This ram moves 13 mm, pushing a drawbar with up to 77 kN, in oil at 391 bar; 3,000 a year. At rest, behind the cylinder's mounting face, it backs onto a seat at 138 mm, runs in a 50 mm bore from 108 mm on, 61 mm before, stops on a 54 mm bore sleeve ending at 75 mm with a 52 mm spring inside, slides in a 40 mm gland and, once out, admits a 16 mm plunger to 5.5 mm. Its nose, 8 mm ahead of the face, takes an M16x1.5 striker 12 to 18 mm deep and two M5 screws 27 mm apart; a flag lies 26 mm off the axis on M4 screws 9 mm apart at 99 mm; blow air at 4 mm, held by an O-ring of 39.2 mm bore at 8 mm, may reach the striker only in the last 4 mm.

Besides carrying the oil's force to the striker, the ram is its own blow valve. It is turned from C45 bar. The rod is ground 0.06 mm under 40 mm, hard chrome brings it to a running fit, and the rest is blackened.

A 60.5 mm collar meets the sleeve after 13 mm. The wear ring sits so that it is still just inside the 50 mm bore at full stroke.

The plunger's well is 18 mm wide and ends in a 7 mm floor. Oil loads that floor in shear with 39.1 MPa × 254 mm² / (π × 16.3 × 7 mm²) = 28 MPa.

A 38.5 mm waist is thinner than the O-ring's bore, so air passes and only the 2 mm ramps touch the ring. Two 2.2 mm holes slant forward from the waist to the striker's bore, because straight ones would break into the oil well. The floor takes 9,900 N of the push, so the stress at the waist is (77,000 − 9,900)/899 = 75 MPa.

The waist lies 26.5 to 30.5 mm from the nose, and the two holes open at its middle. At full stroke the O-ring is 8 + 8 + 13 = 29 mm from the nose, and the front ramp thins to the ring's 39.2 mm bore at 25.5 mm, so the blow opens about 3.5 mm before the end, within the 4 mm limit. With the waist 1.5 mm further forward it would open about 5 mm before the end and miss the limit by about 1 mm.

CAD program (CadQuery, mm):

```python
"""Ram. z runs to the rear from its nose, which at rest is 8 ahead of the mounting face."""

from math import radians, tan
import cadquery as cq


class Thread:
    def __init__(self, d, pitch, core):
        self.d, self.pitch, self.core = d, pitch, core


M4 = Thread(4, 0.7, 3.3)
M5 = Thread(5, 0.8, 4.2)
M16 = Thread(16, 1.5, 14.5)
UNDER_CHROME = 0.06  # ground off rod and plunger, which are f8 once chromed
EDGE, LEAD = 0.5, 1  # broken edges; lead-ins for O-rings
BAND = 2  # thickness of the wear rings
OIL_BORE = 50
FLANGE_T = 24
ROD_D = 40
GLAND_L = 20
BARREL_L = 70
RAM_OUT = 8
COLLAR_D, COLLAR, COLLAR_FLAT, HEAD_D = 60.5, (96, 112), 26, 49.7
RAM_BAND, BAND_W, RAM_SEAL, RAM_SEAL_D, RAM_SEAL_W = 129, 5, 136, 40, 7.5
WELL_D, WELL_FLOOR = 18, 26  # the plunger dives in here, and lands on the 7 thick floor if oil is short
NOSE_DEEP, RELIEF_D, RELIEF_W, RING_TAP, FLAG_TAP = 19, 16.3, 2.5, 9, 7.5
WAIST, WAIST_D, WAIST_RAMP, CROSS_D = (26.5, 30.5), 38.5, 2, 2.2
RING_SCREW_R = 13.5
COVER_FLOOR = 36
HOUSING_L = 12
FLAG_BACK = 0.5
FLAG_HOLE_AT = 10.5
FLAG_HOLE_PITCH = 9
X_BARREL = FLANGE_T + GLAND_L
X_COVER = X_BARREL + BARREL_L
X_HOUSING = X_COVER + COVER_FLOOR - HOUSING_L
RAM_L = RAM_OUT + X_HOUSING
RING_SCREWS = [(0, RING_SCREW_R, 0), (0, -RING_SCREW_R, 0)]
FLAG_SCREWS = [(COLLAR_FLAT, s * FLAG_HOLE_PITCH / 2, COLLAR[0] + FLAG_BACK + FLAG_HOLE_AT) for s in (1, -1)]
CROSS_HOLES = [(cq.Vector(s * WAIST_D / 2, 0, sum(WAIST) / 2), cq.Vector(s * RELIEF_D / 2, 0, NOSE_DEEP - RELIEF_W / 2)) for s in (1, -1)]
X = cq.Vector(1, 0, 0)
Z = cq.Vector(0, 0, 1)


def turned(*points):
    """A half section of (diameter, z), revolved."""
    return (
        cq.Workplane("XZ")
        .polyline([(d / 2, z) for d, z in points])
        .close()
        .revolve(360, (0, 0), (0, 1))
    )


def groove(d0, d1, z, wide):
    return turned((d0, z), (d1, z), (d1, z + wide), (d0, z + wide))


def drill_point(d):
    return d / 2 / tan(radians(59))


def core_depth(thread, deep):
    return round(deep + 1.5 * thread.pitch + 0.15, 1)


def tapped(thread, deep, point, out):
    """The tapped hole to cut at a point of a face that looks out."""
    core_end = -core_depth(thread, deep)
    hole = turned((0, 0), (thread.d, 0), (thread.d, -deep), (thread.core, -deep),
                  (thread.core, core_end), (0, core_end - drill_point(thread.core)))
    return hole.val().moved(cq.Plane(point, normal=out).location)


rod = ROD_D - UNDER_CHROME
ram = (
    turned(
        (0, 0), (rod - 2 * LEAD, 0), (rod, LEAD),
        (rod, WAIST[0] - WAIST_RAMP), *[(WAIST_D, z) for z in WAIST], (rod, WAIST[1] + WAIST_RAMP),
        (rod, COLLAR[0]), (COLLAR_D - 2 * EDGE, COLLAR[0]), (COLLAR_D, COLLAR[0] + EDGE),
        (COLLAR_D, COLLAR[1] - EDGE), (COLLAR_D - 2 * EDGE, COLLAR[1]), (HEAD_D, COLLAR[1]),
        (HEAD_D, RAM_L - LEAD), (HEAD_D - 2 * LEAD, RAM_L), (0, RAM_L),
    )
    .cut(turned((0, WELL_FLOOR), (WELL_D, WELL_FLOOR), (WELL_D, RAM_L), (0, RAM_L)))
    .cut(turned((0, 0), (M16.d, 0), (M16.d, NOSE_DEEP - RELIEF_W), (RELIEF_D, NOSE_DEEP - RELIEF_W),
                (RELIEF_D, NOSE_DEEP), (0, NOSE_DEEP)))
    .cut(groove(OIL_BORE - 2 * BAND, OIL_BORE, RAM_BAND, BAND_W))
    .cut(groove(RAM_SEAL_D, OIL_BORE, RAM_SEAL, RAM_SEAL_W))
    .cut(
        cq.Workplane("XY", origin=(COLLAR_FLAT, -COLLAR_D, COLLAR[0]))
        .box(COLLAR_D - COLLAR_FLAT, 2 * COLLAR_D, COLLAR[1] - COLLAR[0], centered=False)
    )
)
for p in FLAG_SCREWS:
    ram = ram.cut(tapped(M4, FLAG_TAP, p, X))
for p in RING_SCREWS:
    ram = ram.cut(tapped(M5, RING_TAP, p, -Z))
for outer, inner in CROSS_HOLES:  # they blow in the last 3.5 of the stroke
    ram = ram.cut(
        cq.Workplane(cq.Plane(inner, normal=outer - inner))
        .workplane(offset=-CROSS_D)
        .circle(CROSS_D / 2)
        .extrude(CROSS_D + ROD_D / 2)
    )

result = ram
```
